Five thin lines cross a robot's wrist joint, which turns through 270°. They arrive as a flat ribbon beside the joint and must end up going down its hollow journal. This part guides them and turns with the journal.

Datum: the journal's outer end face, z = 0, on the joint's axis. Sizes in mm.

- Journal: bore 19, 17 deep, end face Ø38. Four screw heads lie flush in that face, on Ø27.
- Round the journal the fixed forearm's floor lies at z = −0.5.
- A fixed cover closes the space at z = 8.
- Ribbon: 7 wide, measured outward from the axis, and about 5.5 high. The two thickest lines are Ø3, with their centres 1.55 either side of the ribbon's middle.
- No line may bend tighter than 3 times its diameter.
- The lines must not rub on steel edges.
- 400 a year, two shifts a day.

The lines should only bend at this joint, so they wind on a hub and then curve inward to the bore. Ø3 lines need a radius of 9, and one lies 1.55 inside the ribbon's middle, which therefore bends at 10.6. A half circle that leaves the wound ribbon smoothly and ends on the axis has half the winding radius. The ribbon therefore winds at 21.2, and the hub is 2 × (21.2 − 3.5) = 35.4 across. Over 270° it takes up 100 mm.

The hub is 6.5 high on a 1 mm flange. It ends at z = 7.5, which leaves 0.5 under the cover. The Ø46 flange covers the screw heads and the journal's edge, and carries most of the ribbon's width.

A sleeve, 18.8 outside and 17 inside, lines the journal to its full depth, with a chamfered mouth. It is bonded in.

Sintered PA12 is smooth enough for the sleeved lines, and makes the curved channel and the 0.9 wall without a tool.

The model, in build123d:

```python
"""Cable drum. Lines the journal and turns with it. The lines wind on its hub, and a curved channel leads them to the bore.
Here z = 0 is the middle of the wrist, and the journal's outer end face lies at z = 36"""

import math
from build123d import *

FOREARM_ANGLE = 27.5
TOOL_ANGLE = -64.3
CABLE_FLOOR = 35.5
LOOP_R = 10.6
LOOP_WRAP = 60
LOOP_W = 7


def polar(r, angle):
    return r * math.cos(math.radians(angle)), r * math.sin(math.radians(angle))


def level(z, out=1):
    """The plane at height z, looking up or down."""
    return Plane((0, 0, z), (1, 0, 0), (0, 0, out))


def chamfered(profile):
    """The corners of a profile; a third number chamfers its corner."""
    points = []
    for before, here, after in zip([profile[-1], *profile], profile, [*profile[1:], profile[0]]):
        if len(here) == 2:
            points.append(here)
            continue
        for other in (before, after):
            share = here[2] / math.dist(here[:2], other[:2])
            points.append((here[0] + share * (other[0] - here[0]), here[1] + share * (other[1] - here[1])))
    return points


def half_section(profile):
    """A turned piece's section from its (radius, z) corners."""
    return Face(Wire.make_polygon([(r, 0, z) for r, z in chamfered(profile)]))


def sector(radii, start, end, corner):
    """The part of a ring between two angles, with round corners."""
    with BuildSketch() as part:
        with BuildLine():
            for r in radii:
                CenterArc((0, 0), r, start, end - start)
            for angle in (start, end):
                Line(*(polar(r, angle) for r in radii))
        make_face()
        fillet(part.vertices(), corner)
    return part.sketch


JOURNAL_FACE = 19
JOURNAL_END = CABLE_FLOOR + 0.5
JOURNAL_BORE = 19
DRUM_TURN = 90 - LOOP_WRAP - (90 + FOREARM_ANGLE - TOOL_ANGLE)  # where the lines leave the hub, on the wrist
DRUM_BORE_D, DRUM_FLANGE, DRUM_HUB = JOURNAL_BORE - 2, (46, 1), (4 * LOOP_R - LOOP_W, 6.5)  # of the cable drum: diameter and height

(flange_d, flange_t), (hub_d, hub_h), r = DRUM_FLANGE, DRUM_HUB, DRUM_BORE_D / 2
floor, sleeve = JOURNAL_END + flange_t, JOURNAL_BORE / 2 - 0.1
with BuildPart() as drum:
    revolve(half_section([(r, JOURNAL_FACE, 0.4), (sleeve, JOURNAL_FACE, 0.3), (sleeve, JOURNAL_END, 1), (flange_d / 2, JOURNAL_END), (flange_d / 2, floor), (r, floor, 1)]), Axis.Z)
    with BuildSketch(level(floor)) as hub:
        Circle(hub_d / 2)
        Circle(r + 1, mode=Mode.SUBTRACT)
        with Locations(Rot(0, 0, DRUM_TURN) * Pos(LOOP_R)):
            add(sector((LOOP_R - LOOP_W / 2, 2 * LOOP_R), -180, 0, 0.5), mode=Mode.SUBTRACT)
        offset(amount=-1)
        offset(amount=1)
    extrude(amount=hub_h)

result = drum.part
```
